This wheel takes 3 N m, with peaks of 6 N m, at 58 rpm from a 16 mm hexagon and passes it to a pool robot's track and to a brush gear. Measured outward from the track's inner edge, the hexagon reaches from -22 to +16 mm; a plain bush of 24.5 mm bore supports the wheel from about -12 to -0.5 mm, and a 20 x 32 x 7 mm ball bearing has its outer face at +26.5 mm. The track is 24 mm wide, with 2.8 mm teeth at 10.75 mm pitch and a 3 mm band, and must not wander outward; the gear has 28 teeth of module 3, a centre distance of 67.5 mm, and meshes between +14 and +21.5 mm. A second wheel idles on the robot's other side, so 80,000 are needed a year, all running in sandy water.

Two separate rows of teeth would need more width than the bearing and bush leave. A single row does both jobs: 17 involute teeth of module 3 match the gear's centre distance, since 3 x (17 + 28) / 2 = 67.5 mm. Their tips, at 27.6 mm radius, carry the track's band at its own pitch.

Acetal runs well in water without grease, and moulding makes teeth, hub and seats in one shot. At 3 N m the track pulls 3 / 0.0291 = 103 N.

The hub is 24 mm across and runs in the bush. Its hexagonal socket is nearly 29 mm deep and narrows to a close fit at its end, where the torque goes in first. A 2 mm flange keeps the track from running outward. Within the flange, the bearing is pressed into a ring in the outer face. Thin walls joined by six ribs on each side of a web replace a solid body, which would sink and warp.

The model, in build123d:

```python
"""Drive pulley. Its teeth drive the track and the brush gear."""

import math
from build123d import *

DRAFT = 0.7  # degrees
SKIN = 2.5  # thickness of the web
GRIP = 0.03  # a side, on push fits; a shoulder, bead or key backs each of them
TRACK_Y, TRACK_W = 170, 24  # inner edge, width
TRACK_PITCH = 10.75
BAND = 3
PULLEY_TEETH = 17
PULLEY_R = PULLEY_TEETH * TRACK_PITCH / math.tau  # to the middle of the band
FLANGE = 2
FLANGE_Y = TRACK_Y + TRACK_W + 0.5
PULLEY_HUB, ADAPTER_AF = 24, 16
PULLEY_BEARING = (20, 32, 7)  # ISO 15 size 6804
RACE = 2.5  # depth of a bearing's ring
GEAR_MODULE = 3
TUB_Y = 159.5
LEG_SPLAY = 3


def tan(degrees):
    return math.tan(math.radians(degrees))


def polar(r, degrees):
    return r * math.cos(math.radians(degrees)), r * math.sin(math.radians(degrees))


def point(axis, u, v, h):
    """A sketch point (u, v) at h along the axis. "leg" sketches lean by LEG_SPLAY; this part has none."""
    if axis == "leg":
        rise, out = polar(v, LEG_SPLAY)
        return Vector(u, h + out, rise)
    return Vector({"x": (h, u, v), "y": (u, h, v), "z": (u, v, h)}[axis])


def rect(u0, u1, v0, v1, r=0):
    return [(u0, v0, r), (u1, v0, r), (u1, v1, r), (u0, v1, r)]


def rounded(corners, inset):
    """Runs of points (two a line, three an arc) round corners (u, v, radius), moved inward by inset."""
    spots = [complex(c[0], c[1]) for c in corners]
    hand = math.copysign(1, sum((a.conjugate() * b).imag for a, b in zip(spots, spots[1:] + spots[:1])))
    bends = []
    for k, (spot, corner) in enumerate(zip(spots, corners)):
        a, b = spot - spots[k - 1], spots[(k + 1) % len(spots)] - spot
        a, b = a / abs(a), b / abs(b)
        turn = math.atan2((b / a).imag, (b / a).real)
        normal = 1j * (a + b) / abs(a + b)
        spot += hand * normal * inset / math.cos(turn / 2)
        if len(corner) > 2 and corner[2]:
            r = math.copysign(max(corner[2] - inset * math.copysign(1, hand * turn), 0.3), turn)
            reach = r * math.tan(turn / 2)
            bends.append([spot - a * reach, spot + normal * r * (1 / math.cos(turn / 2) - 1), spot + b * reach])
        else:
            bends.append([spot])
    runs = []
    for bend, after in zip(bends, bends[1:] + bends[:1]):
        runs += [bend] * (len(bend) > 1) + [[bend[-1], after[0]]]
    return [[(p.real, p.imag) for p in run] for run in runs]


def sketch(axis, shape, h, inset=0):
    """A closed wire at h. shape: a list of corners, or a function that gives the runs for an inset."""
    edges = []
    for run in shape(inset) if callable(shape) else rounded(shape, inset):
        spots = [point(axis, u, v, h) for u, v in run]
        edges.append(Edge.make_line(*spots) if len(run) == 2 else Edge.make_three_point_arc(*spots) if len(run) == 3 else Edge.make_spline(spots))
    return Wire(edges)


def stepped(axis, shape, *levels):
    """The shape extruded through levels (h, inset)."""
    return Solid.make_loft([sketch(axis, shape, h, inset) for h, inset in levels], ruled=True)


def pad(axis, shape, h0, h1, draft=DRAFT, inset=0):
    """The shape extruded from h0 to h1, narrowing by the draft."""
    if not draft:
        return Solid.extrude(Face(sketch(axis, shape, h0, inset)), point(axis, 0, 0, h1 - h0))
    return stepped(axis, shape, (h0, inset), (h1, inset + abs(h1 - h0) * tan(draft)))


def turned(profile, axis="z", u=0, v=0):
    """The profile (radius, h, corner radius) revolved about the axis through (u, v)."""
    face = Face(sketch("y", profile, 0))
    return Solid.revolve(face, 360, Axis.Z).moved(Location(Plane(point(axis, u, v, 0), z_dir=point(axis, 0, 0, 1))))


def peg(axis, u, v, d, h0, h1, draft=DRAFT):
    """A round boss or hole of diameter d at h0, narrowing to h1."""
    plane = Plane(point(axis, u, v, h0), z_dir=point(axis, 0, 0, h1 - h0))
    length = abs(h1 - h0)
    return Solid.make_cone(d / 2, d / 2 - length * tan(draft), length, plane) if draft else Solid.make_cylinder(d / 2, length, plane)


def around(count, *solids, start=0):
    """A polar pattern about Z."""
    return [solid.rotate(Axis.Z, start + k * 360 / count) for solid in solids for k in range(count)]


def cut(solids):
    add(solids, mode=Mode.SUBTRACT)


def cogs(count, flank):
    """A toothed outline. flank: three (radius, half thickness) from root to tip. A tooth lies on +u."""

    def runs(inset):
        side = [(r - inset, math.degrees((half - 1.1 * inset) / (r - inset))) for r, half in flank]
        (root, foot), tip, out = side[0], side[-1], []
        for k in range(count):
            at, pitch = k * 360 / count, 360 / count
            out += [[polar(r, at - a) for r, a in side], [polar(tip[0], at + a) for a in (-tip[1], 0, tip[1])],
                    [polar(r, at + a) for r, a in reversed(side)], [polar(root, at + a) for a in (foot, pitch / 2, pitch - foot)]]
        return out

    return runs


def involute(module, count, root, tip, shift=0):
    """Involute teeth of 20 degrees, with 0.15 module of backlash in a pair."""
    pitch, base = module * count / 2, module * count / 2 * math.cos(math.radians(20))

    def unwound(r):
        angle = math.acos(min(base / r, 1))
        return math.tan(angle) - angle

    half = module * (math.pi / 4 + shift * tan(20) - 0.04) / pitch + unwound(pitch)
    return cogs(count, [(r, r * (half - unwound(r))) for r in (root, (root + tip) / 2, tip)])


def hexagon(across_flats, r=0.5):
    return [(*polar(across_flats / math.sqrt(3), 60 * k), r) for k in range(6)]


tip, root, face = PULLEY_R - BAND / 2, 22.2, FLANGE_Y + FLANGE - TRACK_Y
_, seat, width = PULLEY_BEARING
web, hub = face - width - 0.8, TUB_Y - 2 - TRACK_Y
with BuildPart() as pulley:
    add(pad("z", involute(GEAR_MODULE, PULLEY_TEETH, root, tip), face - FLANGE, 0, 0.5))
    add(peg("z", 0, 0, 2 * tip + 4, face - FLANGE, face, 0))
    cut([peg("z", 0, 0, 2 * root - 3, 0, web - SKIN), peg("z", 0, 0, 2 * root - 2.4, face, web)])
    add(turned([(seat / 2 - RACE + 0.5, web - 1), (seat / 2 + 2, web - 1), (seat / 2 + 1.9, face), (seat / 2 + 0.4, face),
                (seat / 2 - GRIP, face - 0.5), (seat / 2 - GRIP, face - width), (seat / 2 - RACE + 0.5, face - width)]))
    add(around(6, pad("z", rect(seat / 2 + 1, root - 0.8, -0.8, 0.8), web - 1, face - 2)))
    add(turned([(0, hub), (PULLEY_HUB / 2 - 0.7, hub), (PULLEY_HUB / 2 - 0.12, hub + 0.6), (PULLEY_HUB / 2 + 0.16, web - 1), (0, web - 1)]))
    add(around(6, pad("z", rect(PULLEY_HUB / 2 - 1, root - 0.8, -0.9, 0.9), web - 1, 0, 0.5)))
    cut(stepped("z", hexagon(ADAPTER_AF), (hub, -0.9), (hub + 0.6, -0.33), (web - SKIN, -0.06)))

result = pulley.part
```
